A lid platen is heated to 110 °C from behind, and most of that heat should go down to the samples and not up into the lid. Design the layer that fills the pocket behind the heater. Datum: the pocket's centre. The pocket is 125 x 91 mm and 5 mm deep. Metal pads fill its four corners, beyond x = ±50 and y = ±33, with radii of 3 mm at their inner corners and 4.5 mm where they meet the walls.

A foil heater, 0.8 mm thick, is bonded to the floor. At (0, 33) it has a round patch, 10 mm across and 6 mm high, from which the leads rise. A flat plate with a 12 mm hole there closes the pocket; it is 1.5 mm phenolic laminate, held down only at its corners, by a bolt into each pad, at (±55, ±38), and a spring round each bolt. The layer should also keep a gentle pressure on the foil, so that it can't lift, and must last for years of heating cycles. We build 2,000 instruments a year.

Over the foil, 4.2 mm of the pocket's depth remains. I fill it with aramid felt, which stands 110 °C for years and springs back. A rigid board would insulate too, but it couldn't press on the foil evenly.

The felt is 5 mm thick, so the closing plate squeezes it by 0.8 mm, about a sixth. That holds the foil down, but it also bows the plate: over the 110 mm between bolts, with a modulus of about 8 GPa, a pressure of 1 kPa (11 N in all) would lift the middle by about 0.9 mm if the plate could tilt freely at the bolts. Outside them it rests on the pads and the pocket's walls, which hinder the tilt; with none at all the lift would be a fifth, about 0.2 mm, so the true bow lies between the two. The middle therefore keeps only part of the squeeze and presses with some tenths of a kilopascal, which is still enough for a bonded foil. At roughly 0.045 W/m K, the 106 cm² of felt passes about 7 W when the lid side is 60 °C cooler than the platen.

The outline follows the pocket with 0.1 mm of play all round, 124.8 x 90.8 mm, with the corners cut out for the pads. It therefore drops in without folding and can't shift. A 12 mm hole clears the patch by 1 mm and matches the one in the plate. A steel-rule die cuts outline and hole together.

The part in FreeCAD (millimetres):

```python
"""Insulation."""

import math

import FreeCAD as App
import Part
from FreeCAD import Vector

PLATEN = (129, 95)
PLATEN_RIM = 2
GUIDES = [(x, y) for x in (-55, 55) for y in (-38, 38)]
HEATER_LEAD = (0, 33)


def outline(*corners):
    """A polygon; the third number rounds that corner."""
    points = [Vector(x, y, 0) for x, y, radius in corners]
    arcs = []
    for i, (x, y, radius) in enumerate(corners):
        corner = points[i]
        u = (points[i - 1] - corner).normalize()
        v = (points[(i + 1) % len(points)] - corner).normalize()
        half_angle = u.getAngle(v) / 2
        setback = radius / math.tan(half_angle)
        middle = corner + (u + v).normalize() * (radius / math.sin(half_angle) - radius)
        arcs.append(Part.Arc(corner + u * setback, middle, corner + v * setback))
    edges = []
    for arc, following in zip(arcs, arcs[1:] + arcs[:1]):
        edges += [arc.toShape(), Part.makeLine(arc.EndPoint, following.StartPoint)]
    return Part.Face(Part.Wire(edges))


def platen_pocket(margin=0):
    x, y = (side / 2 - PLATEN_RIM - margin for side in PLATEN)
    a, b = GUIDES[-1][0] - 5 - margin, GUIDES[-1][1] - 5 - margin
    quarter = [(x, b, 4.5), (a, b, 3), (a, y, 4.5)]
    half = quarter + [(-u, v, r) for u, v, r in quarter[::-1]]
    return outline(*half, *[(-u, -v, r) for u, v, r in half])


pad = platen_pocket(0.1).extrude(Vector(0, 0, 5))
pad = pad.cut(Part.makeCylinder(6, 5, Vector(*HEATER_LEAD, 0)))

result = pad
Part.show(result)
```
